A toy robot's shoulder cap turns on its body and carries the arm. It is split at z = 0; design one half. The datum is the swing axis at the body's flat face: x outward, y up.

- Body: wall 2.4 mm thick with a 7.2 mm hole, split so that the cap can be laid in. An O-ring, 7 by 1 mm, lies in the hole's inner 1.25 mm, which is widened to 8.74 mm.
- Arm: hub 8.6 mm wide along z, turning about x = 7.2, y = -1.1 on a 2 by 16 mm steel pin. From that axis it reaches 5.6 mm inward and 8.2 mm outward, and its flat top is 5.5 mm up. The neck is 5.4 mm thick.
- An O-ring, 4 by 1 mm, on each side of the hub is to be squeezed to 0.8 mm.
- The arm lifts from 2 to 72 degrees, between stops.
- The other half has 1.7 mm holes, 4 mm deep, at (1.8, 5.9) and (2.1, -6.3).
- Pull along the arm: 90 N.
- 200,000 a year.

The cap has to close round a hub, so its halves are glued. That calls for ABS, moulded with a 1.3 mm wall.

Half a peg, 7 mm across, passes through the body's wall. Behind it a 10.6 mm flange keeps the cap in and closes the O-ring's groove. A 3.4 mm bore keeps the peg's wall at 1.8 mm. With both halves together, 90 N on the hanging arm bends the peg with 90 × 7.1/31.8 = 20 MPa. The load lies in the plane of the split, so each half carries its share without the glue.

Inside, a 4 mm spigot centres the hub's O-ring and a 6.8 mm shoulder at z = 5.1 backs it, 0.8 mm from the hub. The pin's hole is blind and ends at z = 8.3, so the pin stays hidden and captive.

Two 1.6 mm dowels locate the other half. The post of the upper one, 3.6 mm thick, stops the hub at 72 degrees; the slot's lower edge stops the neck at 2.

CAD program (CadQuery, mm):

```python
"""Cap pin half. Front of the left shoulder cap, back of the right one."""

import math
import cadquery as cq

THIN = 1.3  # arms
DRAFT = 1.5
RIB_DRAFT = 1.0
SHUT_DRAFT = 3  # of notches in a seam, where the mould's halves shut on each other
PLAY = 0.1
SLIP = 0.06
LEAD = 0.3  # chamfer on pegs and in the mouths of their bores
GLAND = 0.8
CAP = [(-1.2, 6.6, .86), (3.2, 9, .8), (10.3, 8.9, .8), (14.9, 6, .8), (16.4, -.5, .8), (15, -6.2, .82), (10, -8.9, .88), (3, -9, .9), (-1, -7, .9), (-2, 0, .88)]
SHOULDER_WALL = 2.4
PEG_D, PEG_BORE, PEG_FLANGE, PEG_FLANGE_T = 7, 3.4, 10.6, 1.9
CAP_HALF, CAP_CROWN, CAP_BOTTOM, CAP_DISC, CAP_SLOT_TOP = 9.3, (6.2, -.7), -8.2, 8.4, 5.5
LIFT_AT, LIFT_PIN_D, LIFT_PIN_L = (7.2, -1.1), 2, 16
LIFT_RING, LIFT_BOSS = 4, 6.8  # the spigot of the O-ring on each cheek of the hub, and the boss behind it
HUB_BACK = 5.6
HUB_T = 8.6
ARM_T = 5.4
DOWEL, DOWEL_POST, DOWEL_L = 1.6, 3.6, 3  # pins between the glued halves of the cap
LIFT = (2, 72)


def tan(degrees):
    return math.tan(math.radians(degrees))


def polar(r, degrees, about=(0, 0)):
    return about[0] + r * math.cos(math.radians(degrees)), about[1] + r * math.sin(math.radians(degrees))


def rim_spline(points, run):
    """The curve all round a rim's points."""
    return cq.Edge.makeSpline(points, periodic=True, parameters=run)


def rim_curve(rim, inset):
    """The points of a rim moved in by inset, their outward normals and their spline parameters."""
    pairs = list(zip(rim, rim[1:] + rim[:1]))
    turn = math.copysign(1, sum(a[0] * b[1] - a[1] * b[0] for a, b in pairs))
    run = [0.0]
    for a, b in pairs:
        run.append(run[-1] + math.dist(a[:2], b[:2]))
    points = [cq.Vector(x, y, 0) for x, y, _ in rim]
    edge = rim_spline(points, run)
    normals = [edge.tangentAt(t, mode="parameter").cross(cq.Vector(0, 0, turn)) for t in run[:-1]]
    return [p - n * inset for p, n in zip(points, normals)], normals, run


def dome(rim, crown, depth, inset=0.0, levels=11):
    """Half a shell as a solid, lofted through contours from its rim up to its crown. It leaves the rim with draft."""
    points, normals, run = rim_curve(rim, inset)
    top, centre, contours = depth - inset, cq.Vector(*crown, 0), []
    for level in range(levels):
        t, contour = 0.975 * level / (levels - 1), []
        b0, b1, b2, b3 = (1 - t) ** 3, 3 * t * (1 - t) ** 2, 3 * t * t * (1 - t), t ** 3
        for point, normal, (_, _, full) in zip(points, normals, rim):
            lean = tan(DRAFT) * top / (point - centre).dot(normal)
            spread = b0 + b1 * (1 - lean * full) + b2 * full
            rise = 1 if level == levels - 1 else b1 * full + b2 + b3
            contour.append(centre + (point - centre) * spread + cq.Vector(0, 0, top * rise))
        contours.append(cq.Wire.assembleEdges([rim_spline(contour, run)]))
    return cq.Solid.makeLoft(contours)


def post(at, d, z0, z1, draft=RIB_DRAFT):
    """A drafted round: d across at z0, wider toward z1 (narrower, if the draft is negative)."""
    plane = cq.Plane((*at, z0), (0.6, 0.8, 0), (0, 0, math.copysign(1, z1 - z0)))
    length = abs(z1 - z0)
    if draft:
        solid = cq.Solid.makeCone(d / 2, d / 2 + length * tan(draft), length)
    else:
        solid = cq.Solid.makeCylinder(d / 2, length)
    return solid.moved(plane.location)


def mouth(at, d, z, way=1):
    """The lead-in of a bore that starts at z and runs up, or down."""
    return post(at, d + 2 * LEAD, z, z + way * (LEAD + 0.1), -45)


def beyond(point, normal, inset=0.0, draft=1.0):
    """All that lies outside a flat face of a shell; the face leans by its draft."""
    way = cq.Vector(*normal, 0).normalized()
    plane = cq.Plane(cq.Vector(*point, 0) - way * inset, normal=way + cq.Vector(0, 0, tan(draft)))
    return cq.Workplane(plane).box(300, 300, 100, centered=(True, True, False))


def turned(point, degrees):
    """A point of the upper arm, lifted by that angle, as it lies in the shoulder cap."""
    return polar(math.hypot(*point), math.degrees(math.atan2(point[1], point[0])) + degrees, LIFT_AT)


CAP_FACE = 0.1
CAP_DOWELS = [turned((5, HUB_BACK - 0.07 + DOWEL_POST / 2), LIFT[1]), (2.1, -6.3)]  # the upper post stops the lift


def cap_skin(inset=0.0):
    return (
        cq.Workplane(obj=dome(CAP, CAP_CROWN, CAP_HALF, inset))
        .cut(beyond((CAP_FACE, 0), (-1, 0), inset * 1.4))
        .cut(beyond((0, CAP_BOTTOM), (0, -1), inset))
    )


def cap_slot():
    """The slot for the hub; its lower end stops the hanging arm."""
    edge, cheek = -ARM_T / 2 - 0.02, HUB_T / 2 + PLAY
    return (
        cq.Workplane("XY", origin=(0, 0, -2))
        .polyline([turned((edge, 0), LIFT[0]), turned((edge, -12), LIFT[0]), (20, -13), (20, CAP_SLOT_TOP + 1), (12, CAP_SLOT_TOP)])
        .close()
        .offset2D((cheek + 2) * tan(SHUT_DRAFT), "intersection")
        .extrude(cheek + 2, taper=SHUT_DRAFT)
        .union(post(LIFT_AT, 2 * (HUB_BACK + PLAY), -2, cheek, 0))
        .cut(beyond((12, CAP_SLOT_TOP), (-1, 8), 0.15, 3))  # draft where the mould shuts off
    )


def peg_bore():
    return cq.Workplane(cq.Plane((-6, 0, 0), (0, 0, -1), (1, 0, 0))).circle(PEG_BORE / 2).extrude(9)


def dowel_pin(at):
    """A pin that stands on the seam, with a lead-in on its tip."""
    return cq.Workplane(obj=post(at, DOWEL, 0.5, -DOWEL_L, 0)).faces("<Z").edges().chamfer(LEAD)


neck, r, cheek = -SHOULDER_WALL - 0.1, PEG_D / 2, HUB_T / 2 + PLAY

room = (
    cap_skin(THIN)
    .cut(post(LIFT_AT, LIFT_BOSS, HUB_T / 2 + GLAND, 10))
    .cut(post(LIFT_AT, LIFT_RING, cheek, 10, 0))
)
for at in CAP_DOWELS:
    room = room.cut(post(at, DOWEL_POST, 0, 10))

# trapped in the torso's seam
spigot = (
    cq.Workplane("XY")
    .polyline([(1, 0), (1, r), (neck, r), (neck - 0.08, PEG_FLANGE / 2), (neck - PEG_FLANGE_T + 0.1, PEG_FLANGE / 2), (neck - PEG_FLANGE_T, 0)])
    .close()
    .revolve(180, (0, 0, 0), (1, 0, 0))
)

# the ring on the face, and the step at the lower outer corner
step = (
    cq.Workplane("XY", origin=(0, 0, 1))
    .polyline([(10.4, -9), (10.8, -5.8), (18, -4), (18, -9)])
    .close()
    .extrude(9)
)
relief = (
    cq.Workplane("XY", origin=(*CAP_CROWN, 6))
    .circle(CAP_DISC / 2 + 0.4)
    .circle(CAP_DISC / 2 - 0.4)
    .extrude(5)
    .union(step)
    .cut(dome(CAP, CAP_CROWN, CAP_HALF, 0.45))
)

cap = (
    cap_skin()
    .union(spigot)
    .cut(room)
    .cut(cap_slot())
    .cut(peg_bore())
    .cut(post(LIFT_AT, LIFT_PIN_D + SLIP, 2, LIFT_PIN_L / 2 + 0.3, 0))
    .cut(mouth(LIFT_AT, LIFT_PIN_D + SLIP, cheek))
    .cut(relief)
)
for at in CAP_DOWELS:
    cap = cap.union(dowel_pin(at))

result = cap
```
